The hub takes the motor's torque into a floating coupling, up to 3.8 N m, and turns at up to 5,600 r/min. z = 0 is its motor end.

Motor shaft: 14 mm, 5 mm key to DIN 6885. An M5 screw in the shaft's end pulls on a 22.05 mm plate, 3 mm thick, pressed into the hub's far end. Except for the M5 screw's head, which has free room in the middle, nothing may pass z = 22.5, where the slow output's screw heads come near.

Round the hub, from the motor end: a DIN 471 circlip 25 x 1.2, two 25 x 35 x 0.5 shim rings, a cam from z = 4.05 to 16.05 with a 25.64 mm bore, and a 40 mm disc from z = 16.1 to 18.6. All go on from the motor end. Cam and disc must float 0.3 mm sideways.

The disc is driven through two opposite lugs on its far face, 5.97 mm wide, 2 mm high, from 17 to 20 mm radius. Play on them should be 0.01 to 0.05 mm, since it shows up as lost motion. 3,000 a year.

The parts stack on from one end, which makes the hub a sleeve with a flange at the other. It is turned from tempered 42CrMo4 bar, hard enough for the lugs without further heat treatment.

The sleeve is 25 mm, to suit the standard circlip and shims, and leaves the cam 0.32 mm of room all round. The flange, 40 mm across and 3 mm thick, starts at z = 18.65, which gives the disc 0.05 mm of end play. The circlip's groove ends at z = 3.0, and with the circlip against that end the shims stop 0.05 mm short of the cam. The groove is 1.3 mm wide and the circlip 1.2 mm thick, though, so thrust toward the motor opens this gap to 0.15 mm. A third shim, 0.1 mm thick, brings it back to 0.05 mm.

Two 6 mm notches run through the flange from 13.5 mm radius outward. Their 2.2 mm corners end at 15.7 mm, clear of the lugs even when they float inward. The plate's seat, 22 mm wide and 2.5 mm deep, lies close behind them, and pressing the plate in spreads the notches. Their flanks are therefore ground last, with the plate in place. The keyway is broached right through.

The model, in FreeCAD:

```python
"""Input hub."""

import FreeCAD as App
import Part
from FreeCAD import Vector

LEAD = 0.5  # lead-in chamfer of registers and bores
BREAK = 0.3  # broken edge
WAVE_W = 9
CAM_SHOULDER_T = 3
CAM_T = WAVE_W + CAM_SHOULDER_T
END_PLAY = 0.05  # at each sliding face of the coupling; set by the shim rings' thickness
DISC_D, DISC_T = 40, 2.5
SLOT_W = 6
NOTCH_FROM, NOTCH_R = 13.5, 2.2
HUB_D, HUB_FLANGE_T = 25, 3
SHAFT_D, KEY_W, KEY_DEPTH = 14, 5, 2.3  # H7 bore and DIN 6885 keyway for the motor's shaft
CLIP_GROOVE_D, CLIP_GROOVE_W, CLIP_EDGE = 23.9, 1.3, 1.7  # DIN 471 25 x 1.2
WASHER_T = 0.5
WASHERS = 2
PLATE_D = 22
PLATE_SEAT_DEPTH = 2.5
WASHER_Z = CLIP_EDGE + CLIP_GROOVE_W
CAM_Z = WASHER_Z + WASHERS * WASHER_T + END_PLAY
DISC_Z = CAM_Z + CAM_T + END_PLAY
HUB_FLANGE_Z = DISC_Z + DISC_T + END_PLAY
HUB_L = HUB_FLANGE_Z + HUB_FLANGE_T


def half_section(*corners):
    """Half section of a round piece through (diameter, z) corners; a third number chamfers that corner."""
    corner_points = [Vector(c[0] / 2, 0, c[1]) for c in corners]
    points = []
    for i, c in enumerate(corners):
        corner = corner_points[i]
        if len(c) > 2:
            for neighbour in (corner_points[i - 1], corner_points[(i + 1) % len(corners)]):
                direction = (neighbour - corner).normalize()
                points.append(corner + direction * c[2])
        else:
            points.append(corner)
    return Part.Face(Part.makePolygon(points + [points[0]]))


seat_z = HUB_L - PLATE_SEAT_DEPTH
hub = half_section(
    (SHAFT_D, 0, LEAD), (HUB_D, 0, BREAK), (HUB_D, CLIP_EDGE), (CLIP_GROOVE_D, CLIP_EDGE), (CLIP_GROOVE_D, WASHER_Z), (HUB_D, WASHER_Z),
    (HUB_D, HUB_FLANGE_Z), (DISC_D, HUB_FLANGE_Z, BREAK), (DISC_D, HUB_L, BREAK),
    (PLATE_D, HUB_L, BREAK), (PLATE_D, seat_z), (SHAFT_D, seat_z, BREAK),
).revolve(Vector(0, 0, 0), Vector(0, 0, 1), 360)

notch = Part.makeBox(SLOT_W, DISC_D / 2, HUB_FLANGE_T, Vector(-SLOT_W / 2, NOTCH_FROM, HUB_FLANGE_Z))
upright = [e for e in notch.Edges if e.BoundBox.ZLength > HUB_FLANGE_T / 2]
notch = notch.makeFillet(NOTCH_R, upright)
hub = hub.cut(notch)
hub = hub.cut(notch.rotated(Vector(0, 0, 0), Vector(0, 0, 1), 180))

keyway = Part.makeBox(SHAFT_D / 2 + KEY_DEPTH, KEY_W, HUB_L, Vector(0, -KEY_W / 2, 0))
hub = hub.cut(keyway).removeSplitter()

result = hub
Part.show(result)
```
